A fixed pin is wanted for the idler gear in a robot's waist drive, 150 pieces a year. It stands upright in an iron boss with a Ø30 bore, 26 mm deep from the boss's face. A double-row ball bearing 3305 (25 × 62 × 25.4) sits on it with its lower face 3 mm above the boss, and a KM5 locknut (M25 × 1.5, 7 mm thick), set with thread lock, holds the inner ring down. The two gear meshes push the same way, so the pin takes 5 kN across its axis at peak, about 15 mm above the bearing's lower face, in either direction. It runs in grease and can't be reached once the drive is closed.

Nobody can retighten this pin, so it is pressed in: Ø30.04 over 25 mm of the Ø30 bore. A Ø35 collar, 3 mm thick, lands on the boss and sets the bearing's height.

The bearing seat is Ø25.015, a light fit that leaves the balls their play. It ends 1 mm below the top of the inner ring, so that the locknut clamps the ring. The M25 × 1.5 thread goes on 2 mm past the nut.

The weakest section is the Ø25 seat at the collar: 5000 N × 15 mm / 1534 mm³ = 49 MPa. That reverses whenever the drive does, which 42CrMo4 stands with a wide margin. The pin is turned and threaded, hardened, then ground on the press fit and the bearing seat.

The part in FreeCAD (millimetres):

```python
"""Idler pin, upright; z = 0 on the bearing's lower face, 3 mm above the boss."""

import FreeCAD as App
import Part
from FreeCAD import Vector

TIGHT = 0.04
IDLER_FIT = 0.015  # interference of the idler's ball bearing on its seat (m5)
# a bearing or locknut: (bore, outer, width)
IDLER_NUT = (25, 38, 7)
IDLER_BEARING, IDLER_SEAT = (25, 62, 25.4), 30  # double-row ball bearing 3305


def corners_of(section):
    """The (radius, z) points of a lathe section given as (diameter, z) or (diameter, z, chamfer)."""
    points, out = [Vector(c[0] / 2, 0, c[1]) for c in section], []
    for k, (at, corner) in enumerate(zip(points, section)):
        near = (points[k - 1], points[(k + 1) % len(points)])
        out += [at + (p - at).normalize() * corner[2] for p in near] if len(corner) > 2 else [at]
    return out


def turned(section):
    points = corners_of(section)
    profile = Part.Face(Part.makePolygon(points + points[:1]))
    return profile.revolve(Vector(0, 0, 0), Vector(0, 0, 1), 360)


def threaded_end(bearing, shoulder, thread):
    """A bearing's seat from its shoulder on, and the thread for the locknut."""
    bore = bearing[0]
    seat = bore + IDLER_FIT
    return [(seat, shoulder), (seat, thread[0]), (bore, thread[0]), (bore, thread[1], 1.2), (0, thread[1])]


IDLER_THREAD = (IDLER_BEARING[2] - 1, IDLER_BEARING[2] + IDLER_NUT[2] + 2)
IDLER_PIN = [(0, -28), (IDLER_SEAT + TIGHT, -28, 1), (IDLER_SEAT + TIGHT, -3), (35, -3), (35, 0, 0.5), *threaded_end(IDLER_BEARING, 0, IDLER_THREAD)]

result = turned(IDLER_PIN)
Part.show(result)
```
